Under a boiler, six heating plates run at up to 400 °C, and wiring hangs close below. Design the heat barrier between them, 200 a year. Positions are x, y from the boiler's axis.

It lies loose on a steel cover, 494 across; the heaters' clamp plates are 12.4 above that cover. Through it pass:
- six M10 studs at radius 160, at 30°, 90° and so on, with nuts and 20 mm washers that must clamp metal to metal;
- twelve 10 mm ceramic posts, in pairs 30 apart, each pair's middle at radius 115 on the same angles;
- two 28 mm tubes at (±107, -186);
- a thermal switch, 17 across flats, with two sleeved tabs, at (-95, 165);
- an M6 stud at (40, 69).

Four nuts, 7.9 across, stand 2 up from the cover at (108, 96), (108, 196), (-50, 144.5) and (-50, 159.5).

Nothing presses on this piece, so it can be a soft, light board that stands 400 °C: ceramic fibre. Order the alkaline-earth silicate kind, as breathing the dust of aluminosilicate fibre can cause cancer. At 12 thick it fills the 12.4 space without being squeezed. Taking 0.1 W/m·K and 250 K across it, it passes about 0.1 × 0.19 × 250 / 0.012 = 400 W.

Its outline follows the cover at 494. The six stud holes are 21 across, so nuts and washers stack metal to metal inside them and the clamping never relies on the fibre. The posts get 16 mm holes, which leaves 3 mm a side for heaters that sit slightly turned. The tubes get 32, the switch 30 for its sleeved tabs, the M6 stud 11 and the cover's nuts 10.

It is a flat sheet with round holes only, cut in one go by water jet with no tooling, and dried before it is fitted. A laser would melt the fibre into brittle edges at this thickness.

The part in OpenSCAD (millimetres):

```openscad
// Insulation.

$fn = 96;

OIL_PORTS = [[-107, -186], [107, -186]];
DRAIN_D = 28;
HEATERS = 6;
HEATER_R = 160;
BOARD_T = 12;
POSTS = [[-45, -15], [-45, 15]];
POST_HOLE = 16;
STUD_HOLE = 11;
SWITCH_AT = [-95, 165];
SWITCH_HOLE = 30;
COVER_D = 494;
STUD_WASHER = [20, 10.5, 2];
EARTH_AT = [40, 69];
TERMINALS_AT = [108, 146];
BLOCK_SCREW_Y = 50;
CONTROL_AT = [-50, 152];
CONTROL_PITCH = 15;

TERMINAL_SCREWS = [
    for (screw = [[TERMINALS_AT, BLOCK_SCREW_Y], [CONTROL_AT, CONTROL_PITCH / 2]], side = [-1, 1])
        screw[0] + [0, side * screw[1]]
];

module at_heaters() {
    for (k = [0 : HEATERS - 1])
        rotate(360 / HEATERS * (k + 0.5))
            translate([HEATER_R, 0])
                children();
}

module holes(d, places) {
    for (p = places)
        translate(p)
            circle(d = d);
}

linear_extrude(BOARD_T)
    difference() {
        circle(d = COVER_D, $fn = 360);
        holes(DRAIN_D + 4, OIL_PORTS);
        at_heaters() holes(POST_HOLE, POSTS);
        holes(SWITCH_HOLE, [SWITCH_AT]);
        holes(STUD_HOLE, [EARTH_AT]);
        at_heaters() circle(d = STUD_WASHER[0] + 1);
        holes(10, TERMINAL_SCREWS);
    }
```
